- Fixed guide that lays a carton's upright lid back over the loaded case as the case moves forward, then keeps it shut until a press lands.
- Datum: centre of the loading station, at the height of the closed lid's top. The closing station is 610 mm further on.
- The lid and its lap stand about 125 mm above the datum, on the case's leading wall.
- A glue gun's nozzles are at 275 mm along and 142 mm up; stay clear.
- The press comes down with a slot 50 mm wide, which ends 640 mm along. The guide lies in it.
- A 10 mm upright plate carries the guide from above, along its middle.
- Push from the board: up to 50 N, rubbing on every case.
- 12 a year.

The lid must meet a slope above its own edge and leave under a flat. So this is one strip with one bend. It starts 310 mm along and 140 mm up, some 15 mm above the lap and 35 mm past the nozzles. It falls at 37° to 495 mm, then runs level to 635 mm.

That end is 25 mm past the closing station's centre, so the lid is still held when the press arrives. At 44 mm wide the strip has 3 mm each side in the press's slot, and 5 mm at its end.

3 mm 304 is ample, since the plate above backs the whole length and only 17 mm overhangs on each side. The strip is laser-cut and folded once, with a 4.5 mm inside radius, so the board slides over the bend without catching an edge.

CAD program (FreeCAD, mm):

```python
"""Lid plough."""

import FreeCAD as App
import Part
from FreeCAD import Vector

THICK_SHEET = 3
CHAIN_PITCH, TEETH = 19.05, 32  # ISO 606 12B
INDEX = CHAIN_PITCH * TEETH
LID_NOSE, LID_KNEE, LID_END, LID_W = (310, 140), 495, INDEX + 25, 44  # the lid plough, from the loading station


def folded(points, t, width):
    """Sheet folded along a line of corners; the metal lies to the left of that line."""
    radius = t if t < 3 else 1.5 * t
    normal = Vector(0, -1, 0)
    right = [Vector(x, 0, z) for x, z in points]
    ways = [(b - a).normalize() for a, b in zip(right, right[1:])]
    left = [
        p + normal.cross(a + b) * (t / (1 + a.dot(b)))
        for p, a, b in zip(right, ways[:1] + ways, ways + ways[-1:])
    ]

    profile = Part.Face(Part.makePolygon(right + left[::-1] + right[:1]))
    profile.translate(normal * (-width / 2))
    sheet = profile.extrude(normal * width)

    # round each bend, inside and outside
    for p, q, a, b in zip(right[1:-1], left[1:-1], ways, ways[1:]):
        turns_left = a.cross(b).dot(normal) > 0
        inside, outside = (q, p) if turns_left else (p, q)
        for corner, r in ((inside, radius), (outside, radius + t)):
            edges = [e for e in sheet.Edges if (e.CenterOfMass - corner).Length < 1e-3]
            sheet = sheet.makeFillet(r, edges)
    return sheet


result = folded([LID_NOSE, (LID_KNEE, 0), (LID_END, 0)], THICK_SHEET, LID_W)
Part.show(result)
```
